- Holds a satellite antenna with a built-in compass on top of a drone's mast, and keeps its heading.
- Datum: the mast's axis and the seat's upper face.
- Mast: a 5 mm rod whose end stops 4 mm below the upper face. A flat on its aft side, 8 mm long, is centred 10 mm below that face and takes an M3 set screw.
- Antenna: 58 mm across, 42 g. Its underside has a recess 32.3 mm across and 1 mm deep, and two M3 threads 12.5 mm from the axis, 120 degrees either side of aft. Their screws come from below, with heads 5.7 mm across.
- Nothing magnetic near the compass.
- Wind, vibration, rain and spray.
- 200 a year.

The compass excludes magnetic steel, so the seat is turned from 6061 bar and anodised.

A disc 32 mm across fills the antenna's recess and centres it. It is 2 mm thick, so half of it stands below the antenna. Two 3.4 mm holes, off the centre line, take the screws and fix the heading.

Below the disc a post, 11 mm across, carries a 5.1 mm bore, 12 mm deep, which holds the rod straight. The set screw enters 6 mm from the post's end and presses on the middle of the rod's flat, so the seat can't turn.

The post flares to 18 mm where it meets the disc. That stiffens the root and still leaves 0.65 mm beside the screw heads. After turning, the cross hole and the antenna's holes are drilled in a jig, which ties their angles together.

CAD program (build123d, mm):

```python
"""Antenna seat, drawn upside down: its upper face lies on z = 0, z points down the mast and x points aft."""

import math
from build123d import *

CLEAR = {3: 3.4, 4: 4.5, 5: 5.5}
LEAD_IN = 0.5
MAST_D = 5
MAST_SUNK = 12
MAST_POST_D = 11
SEAT_D = 32
SEAT_T = 2
SEAT_H = 16
GRUB_AT = 6
SEAT_SCREW_R = 12.5
SEAT_SCREW_ANGLE = 120
CUT = Mode.SUBTRACT
UP = (Align.CENTER, Align.CENTER, Align.MIN)


def sin(angle):
    return math.sin(math.radians(angle))


def cos(angle):
    return math.cos(math.radians(angle))


def polar(radius, angle):
    return radius * cos(angle), radius * sin(angle)


SEAT_SCREWS = [polar(SEAT_SCREW_R, side * SEAT_SCREW_ANGLE) for side in (1, -1)]


def rod(d, at, way, length, mode=Mode.ADD):
    with Locations(Plane(origin=at, z_dir=way)):
        Cylinder(d / 2, length, align=UP, mode=mode)


def lead_in(d, at, way, size=LEAD_IN):
    with Locations(Plane(origin=at, z_dir=way)):
        Cone(d / 2 + size, d / 2, size, align=UP, mode=CUT)


def turned(points):
    with BuildSketch(Plane.XZ) as profile:
        Polygon(*points, align=None)
    return profile.sketch


def mast_socket(top):
    rod(MAST_D + 0.1, (0, 0, top), (0, 0, -1), MAST_SUNK, CUT)
    lead_in(MAST_D + 0.1, (0, 0, top), (0, 0, -1))
    rod(3, (0, 0, top - GRUB_AT), (1, 0, 0), MAST_POST_D, CUT)


def seat_profile():
    disc, post = SEAT_D / 2, MAST_POST_D / 2
    return [(0, 0), (disc, 0), (disc, SEAT_T), (post + 3.5, SEAT_T), (post, SEAT_T + 5), (post, SEAT_H - 3), (post - 1.5, SEAT_H), (0, SEAT_H)]


with BuildPart() as seat:
    revolve(turned(seat_profile()), Axis.Z)
    mast_socket(SEAT_H)
    for x, y in SEAT_SCREWS:
        rod(CLEAR[3], (x, y, 0), (0, 0, 1), SEAT_T, CUT)

result = seat.part
```
